One shaft drives both legs of a walking toy and its speed governor.

Datum: the motor's middle; positive toward the key.
- It runs in 2.6 mm holes in two plates, whose inner faces are at ±8.4 and outer faces at ±9.0 mm.
- A brass pinion, 2.5 mm bore, sits from 0.8 to 4.4 mm and brings in the torque.
- A steel wheel with a collar, 2.5 mm bore, sits from 5.2 to 6.4 mm.
- Outside each plate sits an eccentric. Its blind socket is 2.04 mm across flats, 2.4 mm over the corners and 2.3 mm deep. The two must stand exactly half a turn apart, and they also limit the shaft's end play.

If a child holds the feet, the full 43 N mm arrives and one leg pushes with 22 N, 13.4 mm from the middle. Normal speed is up to 70 rpm, oiled. 100,000 a year, at toy prices.

All the mating parts sit on one axis at fixed places, so the shaft should locate them without adjustment. Cold heading from steel wire makes the steps and collar in a few blows with almost no waste, which fits the price.

The journals are 2.5 mm, with 0.1 mm of play in the plates. A collar, 4 mm across, fills the space from 4.4 to 5.2 mm. Pinion and wheel are pressed on from opposite ends until they stop against it. Both seats are knurled to 2.6 mm over the crests, so they grip a 2.5 mm bore after sliding over the journals.

The ends are 2 mm squares in line with each other, which holds the eccentrics exactly half a turn apart once they are on. A square socket also goes on a quarter turn wrong, so the press fixture must hold the two eccentrics with their throws opposite. Their shoulders at ±9.15 mm leave 0.3 mm of end play in all. With the feet held, the square, its corners cut by the 2.5 mm round, sees 22 x 4.2/1.24 = 75 MPa in bending and about 43/(0.208 x 8) = 26 MPa in torsion, which the steel takes.

The model, in FreeCAD:

```python
"""Crankshaft. The squares at its ends hold the two eccentrics half a turn apart, and their shoulders set its end float."""

import FreeCAD as App
import Part
from FreeCAD import Vector

PLATE = 0.6  # motor plates and wheels
RUN = 0.1
FLOAT = 0.15
LEAD_IN = 0.3
GRIP = 0.1  # interference, borne only by the crests of a knurl or the corners of a square
MOTOR_Y = 9
PINION_L = 3.6
PINION_Y = -0.8
COLLAR_H = 0.6
SHAFT_D, SHAFT_SQUARE, SHAFT_COLLAR, SHAFT_COLLAR_L = 2.5, 2, 4, 0.8
WEB_SOCKET = 2.3

ECCENTRIC_Y = MOTOR_Y + FLOAT


def turned(corners):
    """A solid of revolution about z from (r, z) corners."""
    points = [Vector(r, 0, z) for r, z in corners]
    profile = Part.Face(Part.makePolygon(points + points[:1]))
    return profile.revolve(Vector(0, 0, 0), Vector(0, 0, 1), 360)


def pointed_end(z, way, d, point=LEAD_IN):
    return [(d / 2, z - way * point), (d / 2 - point, z), (0, z)]


def squared(round_part, across, start, end):
    bottom, length = min(start, end), abs(end - start)
    ring = Part.makeCylinder(across, length, Vector(0, 0, bottom))
    square = Part.makeBox(across, across, length, Vector(-across / 2, -across / 2, bottom))
    return round_part.cut(ring.cut(square))


SHAFT_END = ECCENTRIC_Y + WEB_SOCKET - RUN
GOVERNOR_Y = PINION_Y - PINION_L - SHAFT_COLLAR_L
SHAFT_KNURLS = [(-PINION_Y, PINION_L - PINION_Y), (-GOVERNOR_Y, PLATE + COLLAR_H - GOVERNOR_Y)]  # pinion and governor wheel stop on the collar between these


def crankshaft_corners():
    (start, right), (left, end), r, crest = *SHAFT_KNURLS, SHAFT_D / 2, (SHAFT_D + GRIP) / 2
    middle = [(r, start - LEAD_IN), (crest, start), (crest, right), (SHAFT_COLLAR / 2, right), (SHAFT_COLLAR / 2, left), (crest, left), (crest, end), (r, end + LEAD_IN)]
    return pointed_end(-SHAFT_END, -1, SHAFT_D, 0.5)[::-1] + middle + pointed_end(SHAFT_END, 1, SHAFT_D, 0.5)


shaft = turned(crankshaft_corners())
for way in (-1, 1):
    shaft = squared(shaft, SHAFT_SQUARE, way * ECCENTRIC_Y, way * SHAFT_END)

result = shaft
Part.show(result)
```
